The power transistors on a robot joint's drive board give off 5 W, and the closed housing has no air flow. Lead this heat from the board's underside into the metal plate below it.

Plate's top face: z = 0; joint axis: x = y = 0. The board's underside is at z = 25, with the transistors around x = -35, y = 0. A 1.2 mm soft insulating pad, 3 W/mK, goes between and should be lightly squeezed. The plate offers two M3 threads at x = -48, y = ±6, for button screws driven from above before the board is fitted.

Parts turn within a radius of 31 mm up to z = 8, and within 22 mm above that; stay clear of them, and inside a radius of 54 mm. Allow no more than 10 K from board to plate. Quantity: 3,000 a year.

Heat only has to travel 24 mm, so a solid bridge does it without fins. Its side view is constant, so it is sawn from a 6063 extrusion, 22 mm long, and drilled.

The head is 19.5 x 22 mm and ends at z = 24. That leaves 1 mm for the 1.2 mm pad. Through the pad, 5 W loses 5 × 0.001 / (3 × 0.000429) = 3.9 K. The web is 7 mm thick and loses about 3 K more. The joint under the foot would lose another 1 to 4 K if dry, which could pass the 10 K, so the foot needs a thin film of thermal paste before it is screwed down. At 0.05 mm and 1 W/mK this loses 5 × 0.00005 / (1 × 0.000378) = 0.7 K. The whole way then loses about 7.6 K, which stays inside the 10 K.

The foot reaches outward to the plate's threads and is 3.5 mm thick. The web stands inward of the screws and the head leans further in, over the transistors, so a key comes straight down past it. The web's inner face at x = -33 and the head's inner edge at x = -25 clear the turning parts, and the foot's outer corners stay at 52 mm radius.

CAD program (FreeCAD, mm):

```python
"""Heat sink. Leads the 5 W of the power transistors from the board's underside into the plate. z = 0 lies 5 mm below the plate's top face."""

import FreeCAD as App
import Part
from FreeCAD import Vector

CLEAR = {3: 3.4, 4: 4.5, 5: 5.5, 6: 6.6, 8: 9}  # ISO 273 medium
PLATE_TOP = 5
BOARD_Z = 30
SINK_SECTION = [(-51, PLATE_TOP), (-33, PLATE_TOP), (-33, 20), (-25, 25), (-25, BOARD_Z - 1), (-44.5, BOARD_Z - 1), (-44.5, 25), (-40, 20), (-40, 8.5), (-51, 8.5)]  # (x, z)
SINK_LENGTH = 22
SINK_SCREWS = (-48, 6)


def heat_sink_holes():
    x, y = SINK_SCREWS
    top = SINK_SECTION[-1][1]
    return [Part.makeCylinder(CLEAR[3] / 2, top - PLATE_TOP + 2, Vector(x, side * y, PLATE_TOP - 1)) for side in (-1, 1)]


points = [Vector(x, -SINK_LENGTH / 2, z) for x, z in SINK_SECTION]
section = Part.Face(Part.makePolygon(points + points[:1]))
sink = section.extrude(Vector(0, SINK_LENGTH, 0))
sink = sink.cut(heat_sink_holes())

result = sink
Part.show(result)
```
